Users lock the tilt of a small rotary table by hand, with a lever that stays captive in the clamp screw's head and slides through it.

Datum: the axis of the clamp screw.
- Head: 14 mm diameter, with a 6.6 mm cross hole through its centre.
- In use: drawn out, a hand must be able to push at 80 mm from the axis with 100 N.
- Out of use: pushed back, nothing may reach further than 65 mm from the axis, end screw included.
- One end is closed after fitting by an M4 x 6 button-head screw with a 7.6 mm head, 2.2 mm high. The other end must not pass through the hole.
- Must not stay bent after a hard pull.
- Oily hands, swarf.
- Needed: 1,500 a year.

The lever is a rod with a grip at one end and a screw at the other, turned from bar.

Bending sizes it. Drawn out, the load stands 73 mm from the face of the head, so 100 N puts 7.3 N m into the 6.5 mm shank, about 270 MPa. Plain carbon bar has little left above that; 42CrMo4 has plenty.

The shank is 69 mm long. Its end screw stops on the head after 55 mm of slide, which brings the grip's end out to 87 mm. Pushed home, the shank reaches 62 mm on the far side and the screw's head 64.2 mm.

The grip is 7.5 mm across and 25 mm long. Its shoulder cannot enter the 6.6 mm hole. The M4 thread is 8 mm deep, and drawn out it lies inside the head, so the most bent section is solid.

The part in build123d (millimetres):

```python
"""Clamp lever."""

from math import radians, tan
from build123d import *

EDGE = 0.5
CLAMP_HUB_D = 14
LEVER_D = 7.5
LEVER_REACH = 32
SHANK_D = 6.5
LEVER_SLIDE = 55
LEVER_M = 4
LEVER_TAPPED = 8
LEVER_END = -CLAMP_HUB_D / 2 - LEVER_SLIDE
LEVER = [(0, LEVER_END), (SHANK_D, LEVER_END, 0.3), (SHANK_D, CLAMP_HUB_D / 2), (LEVER_D, CLAMP_HUB_D / 2), (LEVER_D, LEVER_REACH, EDGE), (0, LEVER_REACH)]
CUT = Mode.SUBTRACT


def corners(rows):
    """The points of a turned outline, with its chamfers."""
    points = []
    for before, (d, z, *size), after in zip(rows[-1:] + rows, rows, rows[1:] + rows[:1]):
        here = Vector(d / 2, z)
        points += [here + (Vector(o[0] / 2, o[1]) - here).normalized() * size[0] for o in (before, after)] if size else [here]
    return [(p.X, p.Y) for p in points]


def turned(rows, y=0):
    with BuildSketch(Plane.XZ.offset(-y)) as outline:
        with BuildLine():
            Polyline(corners(rows), close=True)
        make_face()
    revolve(outline.sketch, Axis((0, y, 0), (0, 0, 1)))


def drill(at, along, d, depth, point=140):
    """A drilled hole that ends in the drill's point."""
    tip = d / 2 / tan(radians(point / 2))
    add(Solid.make_cylinder(d / 2, depth, Plane(at, z_dir=along)), mode=CUT)
    add(Solid.make_cone(d / 2, 0, tip, Plane(at, z_dir=along).offset(depth)), mode=CUT)


def tapped(at, along, m, pitch, depth):
    drill(at, along, m - pitch, depth + 3 * pitch)
    add(Solid.make_cylinder(m / 2, depth, Plane(at, z_dir=along)), mode=CUT)


with BuildPart() as lever:
    turned(LEVER)
    tapped((0, 0, LEVER_END), (0, 0, 1), LEVER_M, 0.7, LEVER_TAPPED)

result = lever.part
```
